An alumina insulator must be held gas-tight in a stainless body whose growth with heat is far greater than its own; this part bridges the two. Positions count from the flange's sealing face, plus toward the vacuum. The insulator has a 12.1 mm ground seat from +17.3 down to +10.3, then a 45 degree cone to an 11.3 mm as-fired shank, which runs on past −16. The stainless body has a 13.22 mm socket from −11.2 down to −15.7, where a rim with a 12 mm hole stops the part. Both joints are made near 780 °C and then see −196 to 300 °C. Outside the part is vacuum, inside is air at 1 bar. It is at earth potential and carries the 20 N push of a contact on the terminal's pin. 600 are needed each year.

Kovar grows much like alumina, so cooling puts little stress on the joint at the ceramic. The difference in growth is left to the steel socket, where both sides are metal. The part is turned and bored from tube, relieved, and nickel-plated so that the filler wets it.

The outside is a plain 13.2 mm, a close fit in the cold socket. The mouth is bored to 12.2 mm for 4.15 mm, giving the filler 0.05 mm a side round the ceramic. A 45 degree ledge at the bottom meets the ceramic's cone, which centres it there and sets its height.

Beyond the ledge, the 11.8 mm bore clears the as-fired shank by 0.25 mm a side and leaves a 0.7 mm wall. The 30.2 mm length puts the two brazes well apart. Chamfers of 0.2 mm lead the foot into the socket and the ceramic into the mouth.

The part in FreeCAD (millimetres):

```python
"""Sleeve. Origin: the mouth that takes the ceramic."""

import FreeCAD as App
import Part
from FreeCAD import Vector

BRAZE_PLAY = 0.1  # on the diameter, for silver-copper filler between pieces that grow alike
EDGE = 0.2
CAP_Z = 42.1
NOSE_L = 0.8
RIBS = 4
RIB_PITCH = 6
CORE_L = NOSE_L + RIBS * RIB_PITCH
SEAT_D = 12.1
SEAT_L = 7  # ends in a 45 degree cone that leads it into the sleeve and centres it there
SLEEVE_D, SLEEVE_Z = 13.2, 14.5
SLEEVE_BORE, FOOT_Z = 11.8, -15.7
SLEEVE_L = SLEEVE_Z - FOOT_Z
LAP_D, LAP_L = SEAT_D + BRAZE_PLAY, SLEEVE_Z - (CAP_Z - CORE_L - SEAT_L) - BRAZE_PLAY / 2
LEDGE_L = (LAP_D - SLEEVE_BORE) / 2  # the ceramic's cone stands on it

profile = [
    Vector(SLEEVE_BORE / 2, 0, -SLEEVE_L),
    Vector(SLEEVE_D / 2 - EDGE, 0, -SLEEVE_L),  # lead-in
    Vector(SLEEVE_D / 2, 0, -SLEEVE_L + EDGE),
    Vector(SLEEVE_D / 2, 0, 0),
    Vector(LAP_D / 2 + EDGE, 0, 0),  # lead-in
    Vector(LAP_D / 2, 0, -EDGE),
    Vector(LAP_D / 2, 0, -LAP_L),
    Vector(SLEEVE_BORE / 2, 0, -LAP_L - LEDGE_L),
]
face = Part.Face(Part.makePolygon(profile + profile[:1]))
sleeve = face.revolve(Vector(0, 0, 0), Vector(0, 0, 1), 360)

result = sleeve
Part.show(result)
```
